This is the sounding plate of a kite-shaped, eight-string dulcimer. Distances run from the tail along the centreline.

- It closes a rim whose outer faces are 4.6 mm apart at 5 mm, 288 mm at 266 mm (the corners) and 86 mm at 785 mm, where the plate butts against the head's flat, 89 mm wide shoulder.
- Cross braces are glued beneath it at 199.5, 320 and 470 mm. They are 10, 6 and 6 mm wide.
- A bridge stands at 199.5 mm and presses with up to 120 N. Its foot is a 115 x 9 mm bar with 9 mm long pointed ends, rounded at 2.25 mm. The top must locate it.
- Three 3 mm tailpiece screws pass through at 60.5 mm, 20.4 mm either side of centre, and at 34 mm on the centre.
- The box must sound well with drones at 147 Hz; it holds 8.2 litres.
- Indoor use; 40 a year.

The plate must be light enough to sound and still carry the bridge. I choose 3 mm cedar, jointed from two quartersawn boards and routed to shape; the braces supply the stiffness across the grain.

An 82 mm hole puts the air resonance near 160 Hz, just above the drones. Centred at 268.5 mm, it sits in the widest part and clears the braces on both sides.

The edge overhangs the sides by nearly 6 mm at the widest part and 1.4 mm at the head, so small errors in the rim do not show. Rounded lobes cover the corners, and the notches beside them have a 1.1 mm radius for the cutter. Upper edges are rounded 1 mm.

A 0.5 mm recess with 0.1 mm of clearance locates the bridge and leaves 2.5 mm of wood over the brace. The screw holes are 4.5 mm, because the head shoulder sets the plate's position and any error in length ends up at the tail.

The model, in CadQuery:

```python
"""Top."""

import cadquery as cq
from math import radians, tan

PLATE_T = 3
NECK_Y, NECK_W = 785, 89
TIP_Y, TIP_R, EDGE_R = -5.5, 5, 1
TIP_ANGLE, LONG_BOW = 29, 2
SHOULDER_Y, LONG_START, SHOULDER_R = 247.5, (145, 288.5), 3
LOBE = (137, 252), (149.3, 268.5), (141.5, 284)
NOTCH_R = 1.1  # the notches beside each lobe keep the cutter's radius
HOLE_Y, HOLE_D = 268.5, 82
GLUE_GAP = 0.1
BRIDGE_Y, BRIDGE_FOOT = 199.5, (115, 9)
BRIDGE_SEAT = 0.5  # a recess that places the bridge over its brace and fixes the scale
DOTS = (-20.4, 60.5), (20.4, 60.5), (0, 34)
TOP_SCREW_HOLE = 4.5  # wide, since the top is set by its other end


def slope(angle):
    return tan(radians(angle))


def both_sides(points):
    """A symmetric outline from its right half."""
    return [*points, *((-x, y) for x, y in reversed(points) if x)]


def make_back():
    shoulder = (SHOULDER_Y - TIP_Y) * slope(TIP_ANGLE), SHOULDER_Y
    back = (
        cq.Workplane("XY")
        .moveTo(0, TIP_Y)
        .lineTo(*shoulder)
        .lineTo(*LOBE[0])
        .threePointArc(LOBE[1], LOBE[2])
        .lineTo(*LONG_START)
        .sagittaArc((NECK_W / 2, NECK_Y), -LONG_BOW)
        .lineTo(0, NECK_Y)
        .mirrorY()
        .extrude(-PLATE_T)
    )
    for y, radius in (TIP_Y, TIP_R), (LOBE[0][1], NOTCH_R), (LOBE[2][1], NOTCH_R), (SHOULDER_Y, SHOULDER_R), (LONG_START[1], SHOULDER_R):
        back = back.edges("|Z").filter(lambda e: abs(e.Center().y - y) < 0.01).fillet(radius)
    return back.faces(">Z").edges("not >Y").fillet(EDGE_R)


def bridge_seat():
    """The bridge's plan at its foot, a bar with pointed ends, with room for glue."""
    length, wide = BRIDGE_FOOT
    return (
        cq.Workplane("XY", origin=(0, BRIDGE_Y, 0))
        .polyline(both_sides([(length / 2 - wide, -wide / 2), (length / 2, 0), (length / 2 - wide, wide / 2)]))
        .close()
        .offset2D(GLUE_GAP, "intersection")
        .extrude(-BRIDGE_SEAT)
        .edges("|Z")
        .fillet(wide / 4 + GLUE_GAP)
    )


top = (
    make_back()
    .pushPoints([(0, HOLE_Y)])
    .hole(HOLE_D)
    .edges(cq.selectors.NearestToPointSelector((0, HOLE_Y, 0)))
    .fillet(EDGE_R)
    .pushPoints(DOTS)
    .hole(TOP_SCREW_HOLE)
    .cut(bridge_seat())
)

result = top
```
